- Carries the tufts of a side brush that sweeps dirt under a floor robot. Heights are from the hub's underside, 21 mm above the floor.
- Motor shaft: points down, 6 mm across with a flat to 5.5 mm, from 14 mm down to 2 mm; its end is tapped M3, 6 mm deep.
- Motor nose: 12 mm across, ends at 17 mm.
- Tufts: five bought bundles of nylon bristles, 3.5 mm thick, to leave the hub 35° below level and reach the floor at 85 mm radius.
- Room: from 7 mm up, a wall stands 15 mm from the axis.
- Load: 0.18 N m at 200 rpm; 0.65 N m in a jam.
- Grit, hair, knocks against furniture. 3,000 a year.

A jam puts 0.65 N m through a 6 mm shaft, so the hub is glass-filled nylon, moulded with a D bore that drives on the flat. The bore narrows downward from 6.25 to 6.02 mm: that is the mould's draft, and the snug end sits at the shaft's tip. A 2 mm floor under the tip takes an M3 screw from below.

The tufts are glued into five channels that slope at 35°. These are open below, so the mould forms them without slides. They stop about 2.8 mm short of the bore. The floor lifts each tuft's tip: that presses the tuft on the channel's roof at the mouth, but levers its inner end down, out of the channel, where only the glue holds it. The pull is small: about 150 nylon bristles of 0.25 mm press on the floor with some 0.015 N, 73 mm out from the mouth, which makes about 0.2 N at the end of a 6 mm seat.

The hub is 28 mm across at its widest, 1 mm clear of the wall, and tapers upward to 11 mm at 14 mm height, 3 mm under the motor's nose. Five round pockets from above, between the tufts, take out thick plastic that would sink.

The part in CadQuery (millimetres):

```python
"""Brush hub."""

import math
import cadquery as cq

DRAFT = 1
CLEAR = {3: 3.4, 4: 4.5, 5: 5.5, 8: 9}  # clearance holes; a tapped hole is drawn at its thread's size
TUFTS = 5
TUFT_D = 3.5
TUFT_DROOP = 35
BRUSH_HUB_R = 14
BRUSH_SHAFT = (6, 5.5)


def sin(degrees):
    return math.sin(math.radians(degrees))


def cos(degrees):
    return math.cos(math.radians(degrees))


def tan(degrees):
    return math.tan(math.radians(degrees))


def drafted_peg(point, d, length):
    """A round, upright boss or hole from a point; it widens as it goes."""
    return cq.Workplane(obj=cq.Solid.makeCone(d / 2, d / 2 + length * tan(DRAFT), length, cq.Vector(*point)))


def d_shaft(d, flat, z):
    """The outline of a shaft with a flat, at height z."""
    r, y = d / 2, flat - d / 2
    x = math.sqrt(r**2 - y**2)
    half = math.degrees(math.atan2(y, x)) / 2
    return (
        cq.Workplane("XY", origin=(0, 0, z))
        .moveTo(x, y)
        .lineTo(-x, y)
        .threePointArc((0, -r), (r, 0))
        .threePointArc((r * cos(half), r * sin(half)), (x, y))
        .close()
        .val()
    )


BRUSH_HUB_H, TUFT_MOUTH, TUFT_DEEP = 14, (BRUSH_HUB_R - 2.5 * tan(TUFT_DROOP), 0, 2.5), 6


def tuft_channel():
    """The seat of a tuft. It is open below, so that the mould forms it without slides; glue holds the tuft in it."""
    seat = (
        arch(TUFT_D / 2, -3 * TUFT_D, (-TUFT_DEEP - 0.5, 4))
        .rotate((0, 0, 0), (0, 1, 0), TUFT_DROOP)
        .translate(TUFT_MOUTH)
    )
    return seat.cut(drafted_peg((0, 0, -10), 11.2, 30))


def arch(r, foot, x):
    """A round top of radius r on drafted legs down to foot, between two values of x."""
    wide = r / cos(2) - foot * tan(2)
    return (
        cq.Workplane("YZ", origin=(x[0], 0, 0))
        .moveTo(-r * cos(2), r * sin(2))
        .threePointArc((0, r), (r * cos(2), r * sin(2)))
        .lineTo(wide, foot)
        .lineTo(-wide, foot)
        .close()
        .extrude(x[1] - x[0])
    )


r, (d, flat) = BRUSH_HUB_R, BRUSH_SHAFT
hub = (
    cq.Workplane("XZ")
    .polyline([(0, 0), (r - 5 * tan(TUFT_DROOP), 0), (r, 5), (r - 0.2, 7), (6, 11), (5.5, BRUSH_HUB_H), (0, BRUSH_HUB_H)])
    .close()
    .revolve(360, (0, 0, 0), (0, 1, 0))
)

bore = cq.Solid.makeLoft(
    [d_shaft(d + 0.02, flat + 0.02, 2), d_shaft(d + 0.25, flat + 0.25, BRUSH_HUB_H)], True
)
hub = hub.cut(cq.Workplane(obj=bore))
hub = hub.cut(cq.Workplane("XY").circle(CLEAR[3] / 2).extrude(2))

pocket = drafted_peg((9, 0, 2.5), 4.4, BRUSH_HUB_H)
for k in range(TUFTS):
    hub = hub.cut(pocket.rotate((0, 0, 0), (0, 0, 1), 180 / TUFTS + 360 / TUFTS * k))

channel = tuft_channel()
for k in range(TUFTS):
    hub = hub.cut(channel.rotate((0, 0, 0), (0, 0, 1), 360 / TUFTS * k))

result = hub
```
